This case is the suspension arm of a small robot's right drive wheel, and half of its gearbox. It swings about the motor's axis, 14.3° down and 2.4° up.

Datum: wheel axle, and the motor's mounting face as 0, outboard positive.
- Shafts in a row at 0 (wheel), 23.1, 41.1 and 54.1 mm (motor). The middle two are fixed 2 mm pins.
- Motor: 24.4 mm across, 30.8 long, inboard; 6.4 mm spigot; two M3 holes 17 mm apart.
- Axle bearing 5 x 11 x 5, from -2 to 3.
- The arm pivots in chassis seats of 28.9 mm bore near -4 and 28.5 mm near -24.
- Gears start at 2.7. The largest, on the axle, is 38.7 mm across. A lid closes the box at 8.4.
- A 66 mm tyre turns inboard, from -0.6.

Half the full robot, 21 N, can rest on the wheel. Wet grit outside. 20,000 a year.

The gears need steady shaft distances and the arm needs stiffness, so the case is moulded in PA6-GF30.

The outline is a taut loop round the axle (22.3 mm radius) and the motor (14.5 mm), with 2 mm walls and a 2.6 mm floor. The big gear keeps about 0.9 mm to the wall. With 21 N at 54 mm, the floor alone, with the motor's holes taken out, sees about 1,130 N mm / 275 mm³ = 4 MPa.

The pivot is a sleeve 27 mm long round the motor, so no separate pin is needed. It tapers from 28.7 to 28.2 mm for draft, which matches the two seats, and its wall is still about 1.5 mm at the tip.

The bearing gets a 10.96 mm seat in a 15 mm boss that reaches into the wheel. The pins stand in 1.98 mm blind holes. Three cored screw holes take the lid.

The part in CadQuery (millimetres):

```python
"""Right gear case."""

from math import acos, cos, radians, sin, tan
import cadquery as cq

SIDES = (-1, 1)
THIN = 2
DRAFT = 0.6
SMALL_COVE = 0.8
COVE = 1
SMALL_PILOT = 1.75
WHEEL_STAGES = [(0.7, 54, 12), (0.6, 48, 12), (0.5, 40, 12)]  # module, wheel, pinion; from the axle
WHEEL_SHAFTS = [sum(m * (a + b) / 2 for m, a, b in WHEEL_STAGES[:k]) for k in range(4)]
ARM = WHEEL_SHAFTS[-1]
SLEEVE_D = 29
SLEEVE_L = 27
WHEEL_MOTOR_D = 24.4
WHEEL_MOTOR_HOLES = 17
CASE_FLOOR = 2.6
CASE_RIM = 8.4
BEARINGS_AT = (-2, 11.5)
WHEEL_CASE_SCREWS = [(42, -13), (42, 13), (-21.2, 12.2)]


def turned(*points, at=(0, 0)):
    """A half section (r, z), revolved about an upright axis."""
    section = cq.Workplane("XZ").polyline(points).close()
    return section.revolve(360, (0, 0, 0), (0, 1, 0)).translate((*at, 0))


def peg(d, z0, z1, at=(0, 0), draft=DRAFT):
    """A round boss of diameter d at z0, narrowing toward z1."""
    return turned((0, z0), (d / 2, z0), (d / 2 - abs(z1 - z0) * tan(radians(draft)), z1), (0, z1), at=at)


def boss(d, z1, at=(0, 0), r=COVE, draft=DRAFT):
    """A round boss of diameter d at its tip z1, which hangs from the face at z = 0 with a round root."""
    a = radians(draft)
    root = d / 2 + abs(z1) * tan(a)
    run = r / tan(radians(90 + draft) / 2)
    return (
        cq.Workplane("XZ")
        .moveTo(0, 0.3)
        .lineTo(root + r + 0.1, 0.3)
        .lineTo(root + r + 0.1, 0)
        .lineTo(root + run, 0)
        .tangentArcPoint((root - run * sin(a), -run * cos(a)), relative=False)
        .lineTo(d / 2, z1)
        .lineTo(0, z1)
        .close()
        .revolve(360, (0, 0, 0), (0, 1, 0))
        .translate((*at, 0))
    )


def bore(d, z0, z1, at=(0, 0), lead=0.1):
    """A straight hole down from z0, with a lead-in chamfer there."""
    return turned((0, z0), (d / 2 + lead, z0), (d / 2, z0 - lead), (d / 2, z1), (0, z1), at=at)


def pilot(d, z0, z1, at):
    """A cored hole for a thread-forming screw: it has a lead-in at z0 and narrows toward z1."""
    return turned((0, z0), (d / 2 + 0.3, z0), (d / 2, z0 - 0.3), (d / 2 - lean(z0 - z1), z1), (0, z1), at=at)


def lean(height):
    return height * tan(radians(DRAFT))


def arm_block(z1, grow=0, draft=DRAFT):
    """The taut outline round the wheel and the motor, full size at the rim and narrowing down to z1."""
    r0, r1 = 22.3 + grow, SLEEVE_D / 2 + grow
    turn = acos((r0 - r1) / ARM)
    c, s = cos(turn), sin(turn)
    return (
        cq.Workplane(cq.Plane(origin=(0, 0, CASE_RIM), xDir=(1, 0, 0), normal=(0, 0, -1)))
        .moveTo(r0 * c, r0 * s)
        .threePointArc((-r0, 0), (r0 * c, -r0 * s))
        .lineTo(ARM + r1 * c, -r1 * s)
        .threePointArc((ARM + r1, 0), (ARM + r1 * c, r1 * s))
        .close()
        .extrude(CASE_RIM - z1, taper=draft)
    )


def make_right_gear_case():
    case = arm_block(0).union(peg(6, CASE_RIM, 0, WHEEL_CASE_SCREWS[2]))
    case = case.cut(arm_block(CASE_FLOOR, -THIN).faces("<Z").edges().fillet(COVE))
    for at in WHEEL_CASE_SCREWS[:2]:
        case = case.union(peg(4.6, CASE_RIM, 1, at, -DRAFT))

    sleeve = boss(SLEEVE_D - 0.8, -SLEEVE_L, (ARM, 0), SMALL_COVE, 0.52)
    case = case.union(sleeve.intersect(arm_block(-SLEEVE_L - 1, draft=0.52)))
    case = case.union(boss(15, BEARINGS_AT[0] - 1.5, r=SMALL_COVE))

    motor = peg(WHEEL_MOTOR_D + 0.2, 0, -SLEEVE_L, (ARM, 0), -0.52).faces(">Z").edges().fillet(COVE)
    motor_seat = (
        cq.Workplane("XY", origin=(ARM, 0, -1))
        .circle(6.5 / 2)
        .extrude(CASE_FLOOR + 2)
        .pushPoints([(0, s * WHEEL_MOTOR_HOLES / 2) for s in SIDES])
        .circle(3.3 / 2)
        .extrude(CASE_FLOOR + 2)
    )
    case = case.cut(motor).cut(motor_seat)

    case = case.cut(bore(10.96, CASE_FLOOR, BEARINGS_AT[0], lead=0.3))  # seat of a 685 bearing
    case = case.cut(cq.Workplane("XY").circle(9 / 2).extrude(-10))
    for x in WHEEL_SHAFTS[1:3]:
        case = case.cut(bore(1.98, CASE_FLOOR, 1, (x, 0)))
    for at in WHEEL_CASE_SCREWS:
        case = case.cut(pilot(SMALL_PILOT, CASE_RIM, 1.6, at))
    return case


result = make_right_gear_case()
```
